Job: a free-running roller that presses on the smooth back of a toothed belt in a pool robot and takes up its slack. The two belts run side by side in separate planes, with one roller for each, and both rollers must be the same piece. That makes 40,000 a year.

Datum: the journal's axis, z = 0 at the inner end of the room, mm. The fixed journal, of PBT with 30 % glass fibre, tapers from 14.15 to 13.8. A collar ends at z = -0.3 and a boss begins at z = 18.5. That boss is 12 in diameter and sits 3 off the axis. The belts are 9 wide, centred at z = 5.2 and z = 15.6. The belt needs a running radius of 16.

The belt wraps the roller by 27°. At a jam it pulls 220 N, which puts about 100 N on the roller. Speed is about 65 rpm, in sandy water without grease.

One piece for both belts means a rim that covers both lanes: 20.4 mm long, from z = 0 to past the outer belt's edge at 20.1. The hub can't be that long, because the boss begins at 18.5. So the hub stops at 18.2 and the rim overhangs the boss. The boss reaches 9 mm from the axis and the rim's inside is at about 13.8, so they clear.

Acetal runs on plastic in water without grease. The bore is narrowest at its middle and each belt presses to one side of that, so only about half the hub carries the load. For the outer belt, 100 N over 14 × 7.5 mm is about 1 MPa, with a little over 2 MPa toward the hub's end, which acetal bears easily. But the journal's glass fibres wear acetal faster than a plain plastic would, and sand adds to that, so the pair must be run in sandy water before the mould is made. The bore is 14.4 mm at its middle, loose enough for sand to wash out.

Hub, web and rim are all 2.0 to 2.4 mm thick, so the moulding cools evenly and stays round. The rim is largest at mid-length, by 0.1 mm in radius, where the mould parts.

The part in FreeCAD (millimetres):

```python
"""Belt guide. Hub, web and rim; the rim overhangs the fixed boss at the outer end."""

import FreeCAD as App
import Part
from FreeCAD import Vector

PULLEY_L = 10.4
IDLER_D = 32
IDLER_X = 171
IDLER_END = 189.5
ECCENTRIC_D = 14
IDLER_L = 2 * PULLEY_L - 0.4


def turned(*points):
    """A solid of revolution about z through points (r, z)."""
    profile = [Vector(x, 0, z) for x, z in points]
    face = Part.Face(Part.makePolygon(profile + [profile[0]]))
    return Part.makeSolid(face.revolve(Vector(0, 0, 0), Vector(0, 0, 1), 360))


r, bore, mid, hub = IDLER_D / 2, ECCENTRIC_D / 2 + 0.2, IDLER_L / 2, IDLER_END - IDLER_X - 0.3
rim = [(r - 2.3, mid - 1.2), (r - 2.1, 0), (r - 0.4, 0), (r - 0.1, 0.5), (r, mid), (r - 0.1, IDLER_L - 0.5), (r - 0.4, IDLER_L), (r - 2.1, IDLER_L), (r - 2.3, mid + 1.2)]

result = turned((bore + 0.4, 0), (bore + 2.2, 0), (bore + 2.4, mid - 1.2), *rim, (bore + 2.4, mid + 1.2), (bore + 2.2, hub), (bore + 0.4, hub), (bore + 0.08, hub - 0.5), (bore, mid), (bore + 0.1, 0.5))
Part.show(result)
```
